A camera head has to stand above a robot's roof, and this is the column between them.

Each end is closed by a plug that will be turned to your bore, goes 26 mm into it and is bonded. The plugs' collars leave 334.4 mm between them, and that is your length. Each plug has four M5 threads on a 46 mm circle, and a 32 mm hole for five cables. They need sound metal round the threads.

Visitors may push with 200 N sideways at the highest point, 412 mm above your lower end. A lidar 382 mm ahead scans past the column and may lose at most 12° of its view. It stands in light rain now and then. 20 a year.

The lidar sets the upper limit and the plugs' screws the lower one. A column 65 mm across shades 2 × atan(32.5 / 382) = 9.7°. With 2 mm of wall its bore is 61 mm, which leaves almost 5 mm of plug outside the M5 threads.

Strength is no issue. The push gives 200 N × 412 mm = 82 N·m, and over the tube's 6.05 cm³ that is 14 MPa, far below what 6061-T6 bears.

So stock aluminium tube is enough, sawn square to 334.4 mm and painted outside. The bore stays as it comes, because the bonded plugs are turned to suit it. The tube has no holes or threads of its own: the cables run up inside, and all screws go into the plugs.

The part in CadQuery (millimetres):

```python
"""Mast tube."""

import cadquery as cq

ROOF = 585
HATCH_T = 5
RUBBER_SEAM = 1.6
HATCH_Z = ROOF + RUBBER_SEAM
HATCH_TOP = HATCH_Z + HATCH_T
MAST_D = 65
MAST_WALL = 2
HEAD_Z = 934
PLUG_COLLAR = 4
MAST_L = HEAD_Z - HATCH_TOP - 2 * PLUG_COLLAR

d = MAST_D
wall = MAST_WALL
length = MAST_L

result = (
    cq.Workplane("XY")
    .circle(d / 2)
    .circle(d / 2 - wall)
    .extrude(length)
)
```
